Some air pads in our machine must be pushed against their guide by a spring. Design the adjusting screw that holds the springs. Distances are from the guide.

The pad's back is at 16 mm and has an 11 mm bore in it. In that bore, a seat with its top at 13 mm takes an 8 mm ball, whose centre is at 14.7 mm. Behind the ball comes a stack of disc springs, 8 mm in diameter with 4.2 mm holes, and 8.9 mm high at its working force of 150 or 550 N; free, it is 10.8 or 9.8 mm high. On the pad's back lies a soft washer with a 10 mm hole, 1 mm thick; the pad must hang from the screw by it when the guide is absent.

The screw goes through a wall that starts at 19 mm, is 12 to 16 mm thick and is tapped M12 × 1. A 6 mm locknut sits outside, and adjustment is from there. Quantity: 2,800 a year.

One screw serves both spring forces, since both stacks have the same working height. It is turned from free-cutting 11SMnPb30 and blackened; the ball does the rubbing, so the screw needs no hardening.

An 8.1 mm bore guides springs and ball. Its mouth is at 13.3 mm, past the ball's centre and 0.3 mm clear of the seat. Its floor at 27 mm leaves the stack its 8.9 mm, as the ball sits 0.6 mm deep in the first spring's hole.

Outside, a 10.8 mm bead snaps through the washer's 10 mm hole and still enters the pad's 11 mm bore. Behind it a 9.6 mm neck lets the washer move freely. The wall there is only 0.75 mm thick, but it should carry just the hanging pad. The spring force goes from the bore's floor straight to the thread.

The bead's back is at 14 mm, so that the pad hangs when the guide is absent: the washer meets the bead after 2 mm, and the springs need only 1.9 or 0.9 mm to relax. With its back at 15.8 mm, the bead would meet the washer after 0.2 mm; the springs would still push with about 130 or 430 N and force the bead out of the soft washer. The bead has its full 10.8 mm from 13.7 mm on, which leaves 0.4 mm for its taper from the mouth.

The screw ends at 43 mm. With the thickest wall and the locknut, 2 mm still stand out, and they hold the 2 mm deep screwdriver slot.

The model, in CadQuery:

```python
"""Spring screw."""

import cadquery as cq

PAD_BALL = 8
PAD_SCREW_D = 12
PAD_SCREW_END = 43
PAD_SPRINGS_END = 27
PAD_SLOT = 2
SEAT_Z = (8, 13)
BEAD_D = 10.8
NECK_D = 9.6
NECK_Z = (14, 20)  # starts 2 mm ahead of the pad's back, so that the springs relax before the pad hangs


def revolved(points):
    """The half section (radius, z) of a round piece."""
    return cq.Workplane("XZ").polyline(points).close().revolve(360, (0, 0, 0), (0, 1, 0))


def driver_slot(body):
    slot = (
        cq.Workplane("XY", origin=(0, 0, PAD_SCREW_END - PAD_SLOT))
        .rect(2 * PAD_SCREW_D, PAD_SLOT)
        .extrude(2 * PAD_SLOT)
    )
    return body.cut(slot)


def pad_screw_outside():
    """From the bead over the neck and the M12 x 1 thread to the slotted end."""
    r, bead, neck, (z0, z1) = PAD_SCREW_D / 2, BEAD_D / 2, NECK_D / 2, NECK_Z
    return [
        (bead, z0 - 0.3),
        (bead, z0),
        (neck, z0),
        (neck, z1),
        (bead, z1),
        (r, z1 + r - bead),
        (r, PAD_SCREW_END - 0.8),
        (r - 0.8, PAD_SCREW_END),
        (0, PAD_SCREW_END),
    ]


def make_spring_screw():
    inner, mouth = PAD_BALL / 2 + 0.05, SEAT_Z[1] + 0.3
    screw = revolved(
        [
            (0, PAD_SPRINGS_END),
            (inner, PAD_SPRINGS_END),
            (inner, mouth),
            (NECK_D / 2, mouth),
            *pad_screw_outside(),
        ]
    )
    return driver_slot(screw)


result = make_spring_screw()
```
